- Carries a forearm's reducer and belt motor as one unit that is built on the bench, and closes the window in the elbow's front.
- Datum: the reducer's axis, with x toward the motor.
- Elbow face: six M6 threads on a 130 circle, every 45° from 67.5° to 292.5°, and two 6 mm dowels at radius 56, ±124°. Dowel spacing may be 0.04 off.
- Its window runs from x = -38 to 100, up to ±49 wide. The face ends at x = 108.
- Reducer: pilot 100, 3 high; eight M6 screws on the same 130 circle, of which those at ±22.5° miss the elbow. A pulley hub of 58 reaches into the plate from behind.
- Motor posts: M4 at x = 53 and 77, y = ±41.5. Zero pointer: M4 at x = 77, y = ±7.
- Moment on the reducer: up to about 620 N m.
- 400 a year.

Two of the reducer's screws sit over the open window, so there the plate itself carries the forearm's moment. That asks for stiffness: 10 mm of C45, about three times as stiff as aluminium of the same thickness.

The outline is a disc of radius 72 with a wing to x = 104 and ±53. It overlaps the window by 4 on the motor's side. It is laser cut from ground plate, so both faces are flat as bought. Then all seats and holes are machined in one set-up, which ties reducer, dowels and motor together.

The reducer's pilot sits in a recess 100 across and 3.5 deep. The bore of 66 clears the pulley hub by 4.

Two round dowel holes would fight over 0.04 of spacing. So one is reamed to 6, and the other is a slot, 7 x 6.04, that points at the first. Six screws pass through to the elbow. The two at ±22.5° get threads in the plate.

CAD program (CadQuery, mm):

```python
"""J4 plate."""

import math
import cadquery as cq

LEAD = 0.5  # lead-in chamfer of seats, spigots and shaft ends
SLIP = 0.04  # a pilot's clearance, off the spigot
CLEAR = {2: 2.4, 3: 3.4, 4: 4.5, 5: 5.5, 6: 6.6, 8: 9, 10: 11, 12: 13.5}


def polar(r, angle):
    return r * math.cos(math.radians(angle)), r * math.sin(math.radians(angle))


def ring(circle, count, first=0):
    return [polar(circle / 2, first + 360 * k / count) for k in range(count)]


J4_CASE_HOLES = ring(130, 8, -22.5)
J4_CENTRES = 65
ZERO_HOLES = [(0, -7), (0, 7)]
ELBOW_DOWELS = [polar(56, 124), polar(56, -124)]
J4_PLATE_R, J4_PLATE_THICKNESS = 72, 10
J4_PLATE_WING = (104, 106)
J4_PLATE_SEAT = [(100, 3.5), (66, J4_PLATE_THICKNESS)]  # (diameter, depth from the face), widest first
J4_PLATE_DOWEL = 6
J4_PLATE_SLOT = (7, J4_PLATE_DOWEL + SLIP)
MOTOR_SLOTS = (12, 41.5)

wing = (
    cq.Workplane("XY")
    .center(J4_PLATE_WING[0] / 2, 0)
    .rect(*J4_PLATE_WING)
    .extrude(J4_PLATE_THICKNESS)
    .edges("|Z and >X")
    .fillet(10)
)
plate = (
    cq.Workplane("XY")
    .circle(J4_PLATE_R)
    .extrude(J4_PLATE_THICKNESS)
    .union(wing)
    .edges("|Z")
    .filter(lambda e: 0 < e.Center().x < J4_PLATE_R)
    .fillet(10)
)

(seat_d, seat_depth), (bore_d, _) = J4_PLATE_SEAT
ledge = J4_PLATE_THICKNESS - seat_depth
seat = (
    cq.Workplane("XZ")
    .polyline([
        (0, 0),
        (bore_d / 2, 0),
        (bore_d / 2, ledge - LEAD),
        (bore_d / 2 + LEAD, ledge),
        (seat_d / 2, ledge),
        (seat_d / 2, J4_PLATE_THICKNESS - LEAD),
        (seat_d / 2 + LEAD, J4_PLATE_THICKNESS),
        (0, J4_PLATE_THICKNESS),
    ])
    .close()
    .revolve(360, (0, 0, 0), (0, 1, 0))
)

plate = (
    plate.cut(seat)
    .faces(">Z")
    .workplane(origin=(0, 0, 0))
    .pushPoints(J4_CASE_HOLES[2:])
    .hole(CLEAR[6])
    .pushPoints(ELBOW_DOWELS[:1])  # the first dowel locates the plate
    .hole(J4_PLATE_DOWEL)
    .pushPoints(J4_CASE_HOLES[:2])
    .hole(6)
    .pushPoints([(J4_CENTRES + i * MOTOR_SLOTS[0], j * MOTOR_SLOTS[1]) for i in (-1, 1) for j in (-1, 1)])
    .hole(4)
    .pushPoints([(77 + x, y) for x, y in ZERO_HOLES])
    .hole(4)
    .pushPoints(ELBOW_DOWELS[1:])
    .slot2D(*J4_PLATE_SLOT, 90)
    .cutThruAll()
)

result = plate
```
